Keeps fingers out of the side of a lift pinion and carries the flat frame that closes its front. Origin: the pinion's axis on the motor plate's front face; x points away from the mast, y up, z out of the plate.

- Pinion: 39 mm tip radius; with its end screw it stands 68 mm out.
- Rack, which runs up and down with the mast: its teeth reach x = -33 mm, from z = 24 to 53 mm. The bar beside it reaches x = -42 mm, up to z = 71 mm; the mast's face is at x = -67 mm.
- Four M8 screw heads, 13 mm across, at x and y = ±46 mm.
- Motor plate: M6 threads at x = 82, y = ±50 mm; its edge is at x = 114 mm. Other screws lie below y = -83 mm.
- Frame: 4.8 mm thick, held by two M5 screws at x = 46, y = -60 and 48 mm. It reaches across the mast's corner, which stands at z = 88 mm, and stays behind a fixed plate at z = 136 mm.
- Somebody may lean on it with 100 N.
- 24 a year; oily dust.

A Z-shaped bracket with a flap at each end does both jobs: a foot on the motor plate, a leg beside the pinion and a lip for the frame. It is bent from one piece of 3.04 mm DC01 sheet.

The leg's inner face stands at x = 61 mm. That clears the M8 heads, which reach 52.5 mm, and leaves 22 mm to the teeth. The guard runs from y = -78 to 70 mm, past the pinion at both ends and short of the screws below. Left open there, it would let a finger over the edge reach the teeth after 31 mm at the top and 39 mm at the bottom. So the leg has a flap at each end, bent in toward the mast and cut to pass rack, bar and mast with a 5 mm gap, which takes no more than a fingertip. The flaps stay 3 mm off motor plate and frame; if somebody leans on the frame, they land on the plate before they touch the bar.

The lip's front face lies at z = 103 mm, so the frame passes 15 mm in front of the mast's corner and ends 28 mm before the fixed plate. That slot still takes a finger: past the flaps' edge and round the corner it is some 70 mm to the teeth. So the frame needs a plastic strip 10 mm thick on its back, along the mast's corner over the guard's whole height, which narrows the slot to about 5 mm. The M5 threads are cut straight into the lip; 3 mm holds nearly four turns, enough for a light frame. Two 6.6 mm holes in the foot meet the motor plate.

At this volume four bends, two of them for the flaps, beat a welded box. The flaps are bent last, under a punch at most 85 mm wide and some 200 mm tall, so that the first can swing up beside it. Black powder covers it, with the threads masked.

The part in build123d (millimetres):

```python
"""Z pinion guard. The lip for the frame lies on z = 0, its leg and foot behind it; a flap closes each end.

z = 0 is here 100 mm in front of the motor plate's face; x and y count from the pinion's axis."""

from typing import NamedTuple
from build123d import *

EZ = Vector(0, 0, 1)
DOWN = (Align.CENTER, Align.CENTER, Align.MAX)
PITCH = {3: 0.5, 4: 0.7, 5: 0.8, 6: 1, 8: 1.25, 10: 1.5, 12: 1.75, 16: 2, 20: 2.5, 24: 3}
CLEAR = {3: 3.4, 4: 4.5, 5: 5.5, 6: 6.6, 8: 9, 10: 11, 12: 13.5, 16: 17.5, 20: 22, 24: 26}


class Holes(NamedTuple):
    """Like holes: size, mouths, direction and depth; pitch if tapped, sink if countersunk."""
    d: float
    at: list
    along: Vector
    depth: float
    pitch: float = 0
    blind: bool = False
    sink: float = 0
    reamed: bool = False


def tapped(d, at, along, depth, blind=False, pitch=0):
    return Holes(d, at, along, depth, pitch or PITCH[d], blind)


def grid(xs, ys):
    return [(x, y) for x in xs for y in ys]


def pair(half, about=0):
    return about - half, about + half


T3 = 3.04
Z_GUARD, Z_GUARD_DEEP, Z_GUARD_SCREWS = (32, 61, -78, 70), 100, grid([82], pair(50))
GUARD_FRAME_SCREWS = grid([46], (-60, 48))
# The flaps' edge: x, and height over the motor plate; it passes mast, rack and bar with a gap of 5
GUARD_FLAP = [(-62, 3), (-62, 19), (-28, 19), (-28, 58), (-37, 58), (-37, 76), (-62, 76), (-62, 100)]
LEAD_IN = 0.5


def drill(*tables):
    """Cuts the holes; a blind thread's core runs on by three pitches."""
    for h in tables:
        with Locations(*[Plane(p, z_dir=-h.along) for p in h.at]):
            Cylinder(h.d / 2, h.depth, align=DOWN, mode=Mode.SUBTRACT)
            if h.pitch and h.blind:
                Cylinder(round(h.d - h.pitch, 1) / 2, h.depth + 3 * h.pitch, align=DOWN, mode=Mode.SUBTRACT)
            if h.sink:
                with Locations((0, 0, LEAD_IN)):  # runs out through a face that rises beside the hole
                    Cone(0, h.sink / 2 + LEAD_IN, h.sink / 2 + LEAD_IN, align=DOWN, mode=Mode.SUBTRACT)


def outline(points):
    """A polygon through the points, whichever way round they run."""
    area = sum(p[0] * q[1] - q[0] * p[1] for p, q in zip(points, points[1:] + points[:1]))
    return Polygon(*(points if area > 0 else points[::-1]), align=None)


def between(x0, x1, y0, y1, r=0, mode=Mode.ADD):
    with Locations(((x0 + x1) / 2, (y0 + y1) / 2)):
        return RectangleRounded(abs(x1 - x0), abs(y1 - y0), r, mode=mode) if r else Rectangle(abs(x1 - x0), abs(y1 - y0), mode=mode)


def fold(start, end, t, high, on=Plane.XY, way=1, shape=None, r=0):
    """A flange bent square, inside radius r or t, from an edge of the sheet that lies on the plane and left of start -> end.

    high is its outside height, shape its outline if it is no rectangle. Gives the flange's plane: x along the edge, y away from the bend."""
    start, end = on.from_local_coords(start), on.from_local_coords(end)
    along, long = (end - start).normalized(), (end - start).length
    out, up = along.cross(on.z_dir), on.z_dir * way
    r = r or t
    centre = start + on.z_dir * (r + t if way > 0 else -r)
    with BuildSketch(Plane(centre, x_dir=out, z_dir=out.cross(-up))) as quarter:
        Circle(r + t)
        Circle(r, mode=Mode.SUBTRACT)
        Rectangle(r + t, r + t, align=Align.MIN, mode=Mode.INTERSECT)
    extrude(quarter.sketch, amount=long, dir=along)
    face = Plane(centre + out * (r if way > 0 else r + t), x_dir=along, z_dir=along.cross(up))
    with BuildSketch(face) as wall:
        outline(shape or [(0, 0), (long, 0), (long, high - r - t), (0, high - r - t)])
    extrude(wall.sketch, amount=t, dir=face.z_dir)
    return face


def pierce(d, points, along, depth):
    drill(Holes(d, points, along, depth))


Z_GUARD_HOLES = [tapped(5, [(*p, T3) for p in GUARD_FRAME_SCREWS], -EZ, T3)]

x0, x1, y0, y1 = Z_GUARD
low, high = y0 + 2 * T3, y1 - 2 * T3  # the flaps and their bends take up the rest
long, deep = high - low, Z_GUARD_DEEP - 3 * T3  # the leg between its bends
root, reach = x1 - T3, x1 + T3 - GUARD_FLAP[0][0]
flap = [(Z_GUARD_DEEP - 2 * T3 - z, root - x) for x, z in [(root, GUARD_FLAP[0][1]), *GUARD_FLAP, (root, GUARD_FLAP[-1][1])]]
with BuildPart() as guard:
    with BuildSketch():
        between(x0, x1 - T3, low, high)
    extrude(amount=T3)
    leg = fold((x1 - T3, low), (x1 - T3, high), T3, Z_GUARD_DEEP - T3, way=-1)
    fold((long, deep), (0, deep), T3, 32, leg, -1)
    # The flaps' bends stop short of the lip's and the foot's, so that the corners don't tear
    fold((long, T3), (long, deep - T3), T3, reach, leg, shape=flap)
    fold((0, deep - T3), (0, T3), T3, reach, leg, shape=[(deep - 2 * T3 - x, y) for x, y in flap])
    pierce(CLEAR[6], [(x, y, -Z_GUARD_DEEP) for x, y in Z_GUARD_SCREWS], EZ, T3)
    drill(*Z_GUARD_HOLES)

result = guard.part
```
